Two steel channels clamp each yoke of a transformer core. Their bolts sit beyond the core's ends, 810 apart, because no bolt may pierce the core. Something has to draw the channels together in between, through the core's windows: two places a yoke, four a transformer, 1,200 a year.

Measure from the yoke's outer face and its middle plane. The channels are 100 high and stand from 137 to 202 on both sides. The yoke's window face lies at 140 and is 200 wide; beyond that the core steps back, down to 100 at 134 from the middle plane. On this face lies a board lining, 3 thick and 268 wide, which reaches 143 and overhangs the face by 34 on each side. Coil supports sit on it and leave a gap 1.5 high for this part. A board in front of one channel has a groove 34 wide and 2 deep.

On the road, core and coils of 2,100 kg push sideways at 1 g. Count on 5.2 kN at each place, without help from the bolts. A closed turn round the yoke would have 12.8 V induced in it. The oil reaches 100 °C.

What goes round the yoke through a window encloses its flux, so a steel strap would be a shorted turn at 12.8 V. Glass tape conducts nothing. It is wound round yoke and channels once they are in place, and cured there, which also keeps its winding tension in it.

The loop lies flat across the outer face, runs up the channels' outer sides and slants in to the lining's edges. Both runs across the yoke thus pull the channels inward.

It is 1.5 thick, all that the coil supports leave, and 30 wide, which gives 2 mm of play on each side in the board's groove.

The section is 45 mm². One run pulls straight and the other at a slant of 32°, so together they count as 1.85 runs: 5,200 / (1.85 × 45) = 62 MPa. Cured glass tape carries several times that.

The lining does not, where nothing lies under its edges. Each run pulls with 5,200 / 1.85 = 2,810 N, and its slant presses 2,810 × sin 32° = 1,500 N onto the lining's edge, 34 beyond the yoke's face. Even if all 168 mm of the lining's length share this, the board bends at 1,500 × 34 / (168 × 3² / 6) = 202 MPa, and pressboard breaks near 100. The edge then folds down, the loop gains almost 4 mm of slack on each side, and the channels are no longer held. So the yoke's designer is asked to fill the steps under both edges with densified wood, cut to the steps and glued in: from 100 to 134 off the middle plane, up to 140, and 40 long under each band. That makes eight pieces a transformer. The board is then squeezed, not bent: even if only its outer 3 mm carry the band, 1,500 / (30 × 3) = 17 MPa, which board and wood both bear. No band is wound over an empty step.

CAD program (OpenSCAD, mm):

```openscad
// Yoke band. It passes through a window and draws two clamps onto the yoke between their studs. From the yoke's outer face.

$fn = 96;

PACKETS = [[140, 100], [130, 114], [120, 121], [110, 125], [95, 130], [80, 132], [60, 134]];  // strip width, half stack
CORE_W = PACKETS[0][0];
CORE_Y = PACKETS[len(PACKETS) - 1][1];
LINER_T = 3;
CLAMP_H = 100;
CLAMP_W = 65;
CLAMP_Y = CORE_Y + LINER_T;
BAND_W = 30;
YOKE_BAND_T = 1.5;

// Glass tape, wound tight over those corners and cured.
module band(corners, thickness) {
    linear_extrude(height = BAND_W, center = true)
        difference() {
            offset(delta = thickness) polygon(corners);
            polygon(corners);
        }
}

// The last corner is the lining's edge, which needs densified wood under it, in the yoke's steps.
half = [[CLAMP_Y + CLAMP_W, 0], [CLAMP_Y + CLAMP_W, CLAMP_H], [CORE_Y, CORE_W + LINER_T]];

rotate([90, 0, 90])
    band(concat(half, [for (i = [len(half) - 1 : -1 : 0]) [-half[i][0], half[i][1]]]), YOKE_BAND_T);
```
